The tilt motor of a drone's gimbal turns a camera ball, and something must join the two without any play, since play would show in the picture.

Take the motor's rotor face as datum. It is 28 mm across, with a 6 mm bore and three M2 threads on a 16 mm circle. The ball's flat side starts 5 mm away; its wall is 4 mm thick there and can be shaped to suit, within a radius of 12.5 mm. On the ball's far side an adjustable pivot presses it toward the motor.

Two camera leads of 1 mm run through the centre and are sealed there by a rubber plug, 6 mm in diameter and 5 long. The motor gives 0.07 N·m at peak. Motor and ball must part again for repair. It is damp at times, -28 to 54 °C, the ball must stay dry inside, and we need 150 a year.

The pivot's push along the axis can remove the play by itself if the joint is tapered. So the part ends in a hexagon, 4 mm high, whose sides lean in by 20° and wedge into a matching recess in the ball. It centres the ball, drives it and comes apart when the pivot is slackened. A plain hexagon would need clearance, and so have play.

The hexagon is 11.4 mm across flats. Its flats face the three screws, whose counterbores just touch them. The push on each side works about 1.9 mm from that side's middle, so 0.07 N·m puts only about 40 N on all six together, or 7 N on each.

Its base is a disc, 24 mm across and 5 thick, which spans the gap to the ball. The ball's face must be sunk by 0.5 mm there, 25 mm across, so that the hexagon wedges before the disc can touch. Printed faces alone don't keep water out of the ball, so the hexagon goes in with silicone grease. The M2 heads sink into the disc by 2 mm and end flush. A 6 mm bore passes the leads and holds their seal.

The load is small, so sintered PA12 is strong enough. Printing makes the tapered hexagon without a special cutter.

The model, in FreeCAD:

```python
"""Tilt coupling."""

import math
import FreeCAD as App
import Part
from FreeCAD import Vector

BALL_Y = 27
TILT_MOTOR_Y, COUPLING_AF, COUPLING_L, COUPLING_TAPER = 50, 11.4, 4, 20
MOTOR_R = 14
MOTOR_BORE_R = 3
ROTOR_SCREW_R = 8
MOTOR_L = 18


def circle_of(count, r, z=0, start=0):
    angles = [math.radians(start + 360 * k / count) for k in range(count)]
    return [Vector(r * math.cos(a), r * math.sin(a), z) for a in angles]


def screw_holes(seats, through, above):
    """Clearance holes for M2 screws, counterbored for their heads."""
    holes = [Part.makeCylinder(2.4 / 2, through, seat - Vector(0, 0, through)) for seat in seats]
    return holes + [Part.makeCylinder(4.6 / 2, above, seat) for seat in seats]


COUPLING_T = TILT_MOTOR_Y - MOTOR_L - BALL_Y


def tapered_hexagon(z):
    flat_r = COUPLING_AF / 2
    top_flat_r = flat_r - COUPLING_L * math.tan(math.radians(COUPLING_TAPER))
    to_corner = 1 / math.cos(math.radians(30))
    bottom = circle_of(6, flat_r * to_corner, z, start=30)
    top = circle_of(6, top_flat_r * to_corner, z + COUPLING_L, start=30)
    outlines = [bottom[::-1], top]
    for k in range(6):
        n = (k + 1) % 6
        outlines.append([bottom[k], bottom[n], top[n], top[k]])
    faces = [Part.Face(Part.makePolygon(points + points[:1])) for points in outlines]
    return Part.makeSolid(Part.makeShell(faces))


def make_tilt_coupling():
    """The pivot screw presses the ball onto its tapered hexagon, which so drives without backlash"""
    coupling = Part.makeCylinder(MOTOR_R - 2, COUPLING_T)
    coupling = coupling.fuse(tapered_hexagon(COUPLING_T)).removeSplitter()
    coupling = coupling.cut(Part.makeCylinder(MOTOR_BORE_R, COUPLING_T + COUPLING_L + 2, Vector(0, 0, -1)))
    for hole in screw_holes(circle_of(3, ROTOR_SCREW_R, 3), 3, 2):
        coupling = coupling.cut(hole)
    return coupling


result = make_tilt_coupling()
Part.show(result)
```
